- Carries two free wheels of a pool cleaning robot and lets them steer. Positions count from the middle of its length.
- Wheel centres: ±135 mm. Each wheel's bush has a socket that narrows to 8.04 mm at its floor, 9.5 mm outside the wheel's centre. An M3 screw clamps it from outside and reaches 8 mm into the axle.
- Steering pivot: a vertical hardware pin, 3 mm across and 20 mm long, at -92 mm. It must stay fast in the axle.
- The robot's shell rests on a roller, 7 mm wide with an 8.2 mm bore, centred at +93 mm. It must turn freely, with 0.3 mm of play at each side.
- Worst load: the full robot, 70 N, set down on one wheel.
- Chlorinated water.
- 100,000 a year.

The sockets and the roller settle a plain 8 mm rod, 289 mm long. I turn it from bright 316 bar, which resists chlorinated water and needs no work on its long surface.

The weak section is the pivot hole. With 70 N on the near wheel it sees 70 × 43 = 3,010 N·mm. The rod less its hole bears that at about 140 MPa, below the roughly 200 MPa at which soft 316 yields. The hole is reamed to 2.97 mm, so the 3 mm pin presses in and stays.

Two grooves, 7 mm across at the root and 0.95 mm wide, take standard 0.9 mm E-clips beside the roller. Their near edges stand 7.6 mm apart, which gives the 0.3 mm at each side.

Both ends are tapped M3, 10 mm deep, for the 8 mm of screw. Chamfers of 0.5 mm lead the bushes and roller on.

CAD program (OpenSCAD, mm):

```openscad
// Axle.

$fn = 96;
eps = 0.01;

// M3
TAP_D = 3;
TAP_DRILL = 2.5;
TAP_MOUTH = 3.6;
TAP_RUN_OUT = 2;
DRILL_POINT = 0.75;

TRACK = 270;
AXLE_D = 8;
AXLE_END = 9.5;  // the rod ends this far beyond the middle of the wheel
AXLE_L = TRACK + 2 * AXLE_END;
AXLE_CHAMFER = 0.5;
AXLE_TAP = 10;
KINGPIN_X = -92;
KINGPIN_BORE = 2.97;
RAIL_X = 93;
ROLLER_W = 7;
ROLLER_PLAY = 0.3;
CLIP_D = 7;
CLIP_GROOVE_W = 0.95;
CLIP_GROOVES = [for (way = [-1, 1]) RAIL_X + way * (ROLLER_W / 2 + ROLLER_PLAY + CLIP_GROOVE_W / 2)];


// a cylinder along Z, centred, with both ends chamfered
module chamfered_rod(d, l, chamfer) {
    rotate_extrude()
        polygon([
            [0, -l / 2],
            [d / 2 - chamfer, -l / 2],
            [d / 2, -l / 2 + chamfer],
            [d / 2, l / 2 - chamfer],
            [d / 2 - chamfer, l / 2],
            [0, l / 2]
        ]);
}

// an M3 hole on the Z axis, from the origin down
module tapped(depth) {
    mouth = (TAP_MOUTH - TAP_D) / 2;
    drilled = depth + TAP_RUN_OUT;
    rotate_extrude()
        polygon([
            [0, eps],
            [TAP_MOUTH / 2, eps],
            [TAP_MOUTH / 2, 0],
            [TAP_D / 2, -mouth],
            [TAP_D / 2, -depth],
            [TAP_DRILL / 2, -depth],
            [TAP_DRILL / 2, -drilled],
            [0, -drilled - DRILL_POINT]
        ]);
}

module clip_groove() {
    rotate_extrude()
        translate([CLIP_D / 2, -CLIP_GROOVE_W / 2])
            square([AXLE_D - CLIP_D / 2, CLIP_GROOVE_W]);
}


// along Z and centred, with the kingpin's hole along X
difference() {
    chamfered_rod(AXLE_D, AXLE_L, AXLE_CHAMFER);
    for (turn = [0, 180])
        rotate([turn, 0, 0])
            translate([0, 0, AXLE_L / 2])
                tapped(AXLE_TAP);
    translate([0, 0, KINGPIN_X])
        rotate([0, 90, 0])
            cylinder(d = KINGPIN_BORE, h = AXLE_D + 2, center = true);
    for (z = CLIP_GROOVES)
        translate([0, 0, z])
            clip_groove();
}
```
